The signal contacts of our contactor need a tip that makes and breaks 10 A AC, up to 200 times an hour, in unsealed air up to 40 °C. Each contactor has eight, which is 1.6 million a year.

The same tip goes on fixed brass strips, 6.5 mm wide and 2 mm thick, and on moving bronze bridges, 6 mm wide and 0.6 mm thick. Take the middle of the bridge as datum. The tips meet 8.7 mm to each side of it, the bridge ends at 11.5 mm, and the strips start at 6 mm.

Springs press each pair together with 0.8 to 1.2 N. In the normally open circuit, strip and bridge stand 5.6 mm apart when open, and 4 mm of that must stay as air between the tips.

A strip with its tip on is pushed through a slot in the housing. The slot leaves the tip a way 3.8 mm wide and 1.0 mm high.

At 0.8 N a tip has little force to break through a surface film. I choose silver-nickel, which keeps a low contact resistance at light force and can be resistance welded straight to brass and bronze, with no silver backing.

The tip is a plain disc, pressed from powder and sintered. It has no front, back or angle to get wrong when 1.6 million are fed to the welder.

It is 3.5 mm across. That passes the 3.8 mm way and leaves 1.25 mm of bridge on either side. The face has 9.6 mm², so 10 A is about 1 A/mm².

The thickness is 0.8 mm. Two tips take 1.6 mm of the 5.6 mm between strip and bridge, which leaves exactly the 4 mm of air asked for. It also passes under the 1.0 mm height of the slot.

The part in CadQuery (millimetres):

```python
"""Aux tip. The origin is the centre of one flat face, not the middle of the bridge; z runs through the thickness."""

import cadquery as cq

AUX_TIP_D = 3.5
AUX_TIP_T = 0.8

result = cq.Workplane("XY").circle(AUX_TIP_D / 2).extrude(AUX_TIP_T)
```
